Eighteen of these are needed a year, six for each small drone, to carry the outer wing as it folds. Each joins two pivots 75 mm apart; at both, a tongue 4 mm thick with a 3.5 mm end radius swings on a 2 × 8 mm knurled pin that stays fixed in the link. In two of the six, a strut also pushes with up to 33 N, at worst square to the link and in the plane of the fold, on a 2 mm pin pressed in 12 mm from one pivot, the strut's middle lying 1.05 mm outside the face that the pin enters; two others come to rest under 0.22 N m on a fixed stop, 4 mm thick, which meets their side 2.5 mm off the centre line and up to 10.5 mm from a pivot. The links work under cloth in dry outdoor air, and some are fitted the other way up on the opposite wing.

One shape should serve all six places, so the link is symmetric and has a strut hole 12 mm from each pivot. It is printed in ABS on its side. The layers then run along the link, and the forks need no support.

The 8 mm pins set the height at 8 mm. A 4.4 mm slot gives the tongue 0.2 mm on each side and leaves two 1.8 mm cheeks. The slot reaches 5 mm from the pin, which clears the tongue's 3.5 mm end. All pin holes are reamed in line to 2 mm, so the knurls bite.

The body is 5 mm wide, so that its side meets the stop, with six 4.4 mm cross holes to save weight. In plain bending, the weakest section is the first of these, 19.5 mm from the pivot. The strut bends it by 33 × 12/75 × 55.5 = 293 N mm, and over 15 mm³ that is 20 MPa. Printed ABS carries that along its layers as a short load.

The slots go no deeper because of the strut's twist. The strut pushes 5.05 mm off the link's mid-height, which makes 33 × 5.05 = 167 N mm. If the nearer fork takes all of it, on cheeks whose middles are 6.2 mm apart, the cheek on the strut's side carries 27.7/2 + 167/6.2 = 40.7 N. At the slot's end, 5 mm from the pin, that is 204 N mm over 7.5 mm³, or 27 MPa. This is the highest stress in the link, and printed ABS yields at about 30 MPa, so only a tenth is in hand. With slots reaching 8 mm it would be 326 N mm and 43 MPa, and the cheek would yield.

The model, in CadQuery:

```python
"""Link. The horns, for a spring and a cord, belong to the drive link, a different part, and are not drawn here."""

import cadquery as cq

LINK = 75
LINK_W = 5
LINK_H = 8
FORK = 4.4
FORK_DEPTH = 5  # from the pin; a deeper slot would let the strut's twist overload a cheek
PIN = 2
OUTER_LEVER = 12

p = cq.Workplane("XY").center(LINK / 2, 0).slot2D(LINK + LINK_W, LINK_W).extrude(LINK_H / 2, both=True)

forks = cq.Workplane("XY").pushPoints([(0, 0), (LINK, 0)]).circle(FORK_DEPTH).extrude(FORK / 2, both=True)
pins = (
    cq.Workplane("XY")
    .pushPoints([(x, 0) for x in (0, OUTER_LEVER, LINK - OUTER_LEVER, LINK)])
    .circle(PIN / 2)
    .extrude(LINK_H, both=True)
)
holes = (
    cq.Workplane("XZ")
    .pushPoints([(LINK / 2 + x, 0) for x in (-18, -11, -4, 4, 11, 18)])
    .circle(2.2)
    .extrude(LINK_W, both=True)
)

result = p.cut(forks).cut(pins).cut(holes)
```
